The drone stands on two bent legs, each clamped up against two posts. I need the piece between post and leg: four per aircraft, 160 a year.

Datum is the post's axis, y fore and aft. The post is 20 × 20 mm with an M8 thread in its lower end. The leg below is 50 mm wide in y and flat on top, so nothing may stand out of your lower face except a 5 mm dowel, 4 mm proud, at y 15. Two M6 screws come up from below at y ±30.2, beside the leg, and have to find their threads in your part; they reach 8.4 mm into it if it starts at the leg's top.

A hard landing presses 2,200 N up through it. In a pull-up the payload, hung up to 70 mm off centre, drags down with 540 N on the two M6 screws. Mud and water.

The piece turns one central screw into two outer ones, and must be flat underneath. I saw it from 20 × 10 mm flat bar in 6061, as wide as the post, and 82 mm long, so that almost 11 mm lies beyond each M6 centre.

The M8 screw is countersunk, so the leg seats flat over its head. That 17.9 mm countersink makes the weakest section. Counting only the metal above it, 11 × 5.5 mm, the pull of 270 N at 30.2 mm gives 8,150 / 56 = 146 MPa, against 240.

Tightening the M6 screws bends the piece too. The leg's corners are rounded by 5 mm, so it bears only to y ±20, and each screw pulls 10.2 mm outside that. At the usual 10 N m, about 8,300 N, the whole section at the countersink, 103 mm³, would see over 800 MPa, and the piece would bend for good. So the M6 screws get only 1 N m beyond the drag of their thread-locking patch, about 830 N. With the pull-up on top that makes 830 × 10.2 + 8,150 = 16,600 N mm, or 161 MPa, against 240. This torque must stand on the assembly drawing.

The 10 mm thickness also gives the M6 screws their 8.4 mm of thread, tapped right through. The dowel's hole is reamed to 4.98 mm for a press fit, and the dowel sits 6 mm deep.

CAD program (CadQuery, mm):

```python
"""Bow saddle."""

import cadquery as cq

BOW_W = 50
LEG_POST = 20
SADDLE_T, SADDLE_L, SADDLE_DOWEL_Y, LEG_SLEEVE_D = 10, 82, 15, 10
LEG_BOLT_Y = [s * (BOW_W + LEG_SLEEVE_D + 0.4) / 2 for s in (-1, 1)]
DOWEL_HOLE = 4.98

saddle = (
    cq.Workplane("XY")
    .box(LEG_POST, SADDLE_L, SADDLE_T, centered=(True, True, False))
    .faces("<Z")
    .workplane(origin=(0, 0, 0))
    .cskHole(9, 17.9, 90)
    .faces(">Z")
    .workplane(origin=(0, 0, 0))
    .pushPoints([(0, y) for y in LEG_BOLT_Y])
    .hole(6)
    .faces(">Z")
    .workplane(origin=(0, 0, 0))
    .pushPoints([(0, SADDLE_DOWEL_Y)])
    .hole(DOWEL_HOLE)
)

result = saddle
```
